The top of a small indoor rover's box is closed by two equal covers, side by side. Students take them off often. Design one cover.

Datum: the middle of one cover's opening, x along the box, heights from the seats.
- The end caps leave 249 mm between them in x. Each cover has half of the box's 146 mm width.
- The caps' seats have M3 threaded inserts at x = ±119, y = ±24 mm. The caps rise 3 mm above the seats, and the cover should lie level with them.
- Two flat bars cross the box at x = ±67.5 mm, with their tops 0.5 mm below seat level. The cover may rest on them.
- An instrument of 0.3 kg (3 N) may stand anywhere on top, so nothing may project.
- Dry laboratory. Two are needed this year.

This is a flat plate with four holes, so I laser-cut it from 3 mm ABS sheet, which brings it level with the end caps without any machining. It measures 248.8 x 72.9 mm. That leaves 0.1 mm at each end and 0.2 mm between the two covers.

The instrument needs a clear surface, so the 3.4 mm holes are countersunk to 6.72 mm and the M3 heads sink in. The hole pattern is symmetrical, and either cover fits either side.

Is 3 mm enough? With the bars ignored and 3 N halfway between screws 238 mm apart, the bending moment is 3 x 238 / 4 = 179 N mm. The section has 72.9 x 3² / 6 = 109 mm³, so the stress is 1.6 MPa, very little for ABS. The sheet would sag about 2 mm in that case, but it meets the bars after 0.5 mm and they carry it. Ribs would add work for nothing.

CAD program (CadQuery, mm):

```python
"""Lid half."""

import cadquery as cq

BOX_L = 265
BOX_W = 146
M3_CLEAR = 3.4
M3_SINK = 6.72
PLAY = 0.2  # between the two covers, and in all between a cover and the end caps
PANEL = 3
CAP_DEPTH = 8
PANEL_L = BOX_L - 2 * CAP_DEPTH - PLAY
PANEL_SCREW_X = 119
LID_W, LID_SCREW_PITCH = BOX_W / 2 - PLAY / 2, 48  # screws

LID_HOLES = [(x, y * LID_SCREW_PITCH / 2) for x in (-PANEL_SCREW_X, PANEL_SCREW_X) for y in (-1, 1)]
length = PANEL_L
width = LID_W
holes = LID_HOLES

result = (
    cq.Workplane("XY")
    .box(length, width, PANEL, centered=(True, True, False))
    .faces(">Z")
    .workplane()
    .pushPoints(holes)
    .cskHole(M3_CLEAR, M3_SINK, 90)
)
```
